- Drives the first wheel of a small servo's gear train from the motor shaft.
- Datum: the pinion's underside, 0.2 mm above the motor's nose.
- Shaft: Ø1 mm plain steel, ending 1.8 mm above the datum.
- Mating wheel: acetal, 41 teeth, module 0.3, 20°, profile shift −0.6, on 7.3 mm centres, face from 0.3 to 1.3 mm.
- Reduction wanted: a little over 5:1.
- A fixed hood surrounds it on the far side, narrowing to Ø3.6 mm at its ceiling, 2.1 mm up.
- 18,000 rpm free, 1.9 mN m at stall, both directions, greased; it may never slip on the shaft.
- 100,000 a year.

Eight teeth against 41 give 5.1:1. So few teeth on a 1 mm shaft leave a thin ring, so I shift the profile by +0.35. The root circle grows to 1.86 mm and leaves 0.44 mm of metal round the bore. The tips reach 3.2 mm and clear the hood.

The tooth force is small, 1.9 / 1.2 = 1.6 N, so the shaft joint matters more than tooth strength. The bore is 0.985 mm for a press fit, and the pinion uses the whole 1.8 mm of shaft for grip, although the wheel needs only 1 mm of face.

Free-machining brass turns and hobs quickly from bar and runs well against acetal. I ream the bore first and hob the teeth on it, because at 18,000 rpm any runout is heard.

CAD program (CadQuery, mm):

```python
"""Motor pinion."""

import math
import cadquery as cq

MESH_1 = 0.3, (8, 0.35, 1, 0), (41, -0.6, 0.98, 0.22)
PRESSURE_ANGLE = 20
MOTOR_SHAFT_D = 1
PINION_H = 1.8
PINION_BORE = MOTOR_SHAFT_D - 0.015


def polar(radius, angle):
    return radius * math.cos(math.radians(angle)), radius * math.sin(math.radians(angle))


def spur(module, gear):
    """Involute teeth with round roots, the first one on +x."""
    count, shift, addendum, thinning = gear
    alpha = math.radians(PRESSURE_ANGLE)
    pitch = module * count / 2
    base, tip, root = pitch * math.cos(alpha), pitch + module * (shift + addendum), pitch + module * (shift - 1.25)
    start = max(base, root + module / 4)
    low, high = (math.sqrt(r ** 2 - base ** 2) for r in (start, tip))
    flank = [math.hypot(base, low + (high - low) * k / 4) for k in range(5)]

    def half(radius):
        roll = math.acos(min(base / radius, 1))
        return math.degrees((math.pi / 2 + 2 * shift * math.tan(alpha) - thinning) / count + math.tan(alpha) - alpha - math.tan(roll) + roll)

    step = 360 / count
    teeth = cq.Workplane("XY").moveTo(*polar(start, -half(start)))
    for at in (k * step for k in range(count)):
        rise = [polar(r, at - half(r)) for r in flank]
        fall = [polar(r, at + half(r)) for r in reversed(flank)]
        teeth = (
            teeth
            .threePointArc(rise[1], rise[2])
            .threePointArc(rise[3], rise[4])
            .threePointArc(polar(tip, at), fall[0])
            .threePointArc(fall[1], fall[2])
            .threePointArc(fall[3], fall[4])
            .threePointArc(polar(root, at + step / 2), polar(start, at + step - half(start)))
        )
    return teeth.close()


pinion = (
    spur(MESH_1[0], MESH_1[1])
    .extrude(PINION_H)
    .faces(">Z")
    .workplane(origin=(0, 0, PINION_H))
    .hole(PINION_BORE)
)

result = pinion
```
